A camera head tilts between the two cheeks of a fork. One side is driven; on the other we need a pivot that also lets the head's thin leads through. Distances are in mm outward from the head's middle.

The head's wall runs from 19 to 28. The fork's cheek begins at 29, with a 10.6 mm hole. Two lip seals, 10 × 17 × 4, sit from 30 to 38.1, and a bearing, 10 × 19 × 5, from 38.5 to 43.5. Beyond is a covered room, open to 53.5, where the leads turn away.

The pivot goes in from that room, with the fork and the empty head already in place, and must come out again for new seals. Head and fork share one gas filling, so the joint in the head's wall must be tight. In a fall the bearing may take 220 N. The tilt is 100° each way.

Because it enters from outside, the pivot screws into the head: an M8 × 0.75 thread, then a 10.005 mm journal whose first 2.5 mm centres it in the wall. Retaining compound locks and seals the joint, and lets go when warmed.

A 4.5 mm bore carries the leads. A key in that bore would need its own shape there, so the drive is a hexagon on the outer end, 11 across flats and 3.5 long, for a box spanner. A collar 12 mm across and 0.4 thick presses on the bearing's inner ring all round; the hexagon, 12.5 mm across its corners, is too small to reach the outer one.

The weakest section is the thread's relief, 7 mm outside and 4.5 inside. With 220 N at the bearing's centre, 16.7 mm from the relief's inner end, it sees 3.7 N m or 132 MPa, if the wall's pilot gave no help. Turned 420 stainless bears that, and it can be hardened and ground where the seals run.

The model, in FreeCAD:

```python
"""Wire trunnion. z points outward along its axis; z = 0 is the thread's inner end, 19 mm from the head's middle."""

import math

import FreeCAD as App
import Part
from FreeCAD import Vector

LEAD_IN = 0.5
BEARING_FIT = 0.005
FORK_ROOM_X = 43.5
TILT_BEARING = (10, 19, 5)
TRUNNION_THREAD = (8, 0.75)
TRUNNION_X = 19
TRUNNION_PILOT_L = 2.5
TRUNNION_COLLAR = (12, 0.4)
WIRE_BORE = 4.5
TRUNNION_HEX = (11, 3.5)
HEAD_HALF = 28


def section(points):
    """Half section of a round piece from (diameter, z) corners; a third number chamfers the corner."""
    corners = [Vector(0, p[0] / 2, p[1]) for p in points]
    outline = []
    for i, (p, corner) in enumerate(zip(points, corners)):
        if len(p) == 3:
            before = (corners[i - 1] - corner).normalize()
            after = (corners[(i + 1) % len(corners)] - corner).normalize()
            outline += [corner + before * p[2], corner + after * p[2]]
        else:
            outline.append(corner)
    return Part.Face(Part.makePolygon(outline + outline[:1]))


def along(start, points):
    """Corners given by their distance from the head's middle, as seen from the piece's own origin at `start`."""
    return [(p[0], round(p[1] - start, 3), *p[2:]) for p in points]


COLLAR_X = FORK_ROOM_X + TRUNNION_COLLAR[1]
TILT_JOURNAL, TRUNNION_SEAT_X = TILT_BEARING[0] + BEARING_FIT, HEAD_HALF - TRUNNION_PILOT_L
TRUNNION_RELIEF_X = TRUNNION_SEAT_X - 1.2


def trunnion_profile(bore, *end):
    """It screws home in the head, centred by its journal, locked and sealed with anaerobic compound; warmed, it comes out again for new seals. They run on its hardened, ground track."""
    peg = TRUNNION_THREAD[0]
    return along(TRUNNION_X, [
        (bore, TRUNNION_X, 0.3), (peg, TRUNNION_X, LEAD_IN), (peg, TRUNNION_RELIEF_X), (peg - 1, TRUNNION_RELIEF_X), (peg - 1, TRUNNION_SEAT_X), (TILT_JOURNAL, TRUNNION_SEAT_X, LEAD_IN),
        (TILT_JOURNAL, FORK_ROOM_X), (TRUNNION_COLLAR[0], FORK_ROOM_X), (TRUNNION_COLLAR[0], COLLAR_X), *end, (bore, end[-1][1], LEAD_IN)])


WIRE_END_X = COLLAR_X + TRUNNION_HEX[1]
HEX_BLANK_D = 12.5
WIRE_TRUNNION = trunnion_profile(WIRE_BORE, (HEX_BLANK_D, COLLAR_X), (HEX_BLANK_D, WIRE_END_X, LEAD_IN))

trunnion = section(WIRE_TRUNNION).revolve(Vector(0, 0, 0), Vector(0, 0, 1), 360)

hex_z = round(COLLAR_X - TRUNNION_X, 3)
hex_r = TRUNNION_HEX[0] / 2 / math.cos(math.radians(30))
hex_points = [Vector(hex_r * math.cos(math.radians(a)), hex_r * math.sin(math.radians(a)), hex_z) for a in range(0, 360, 60)]
hexagon = Part.Face(Part.makePolygon(hex_points + hex_points[:1])).extrude(Vector(0, 0, TRUNNION_HEX[1]))
around_hex = Part.makeCylinder(HEX_BLANK_D, TRUNNION_HEX[1], Vector(0, 0, hex_z)).cut(hexagon)

result = trunnion.cut(around_hex)
Part.show(result)
```
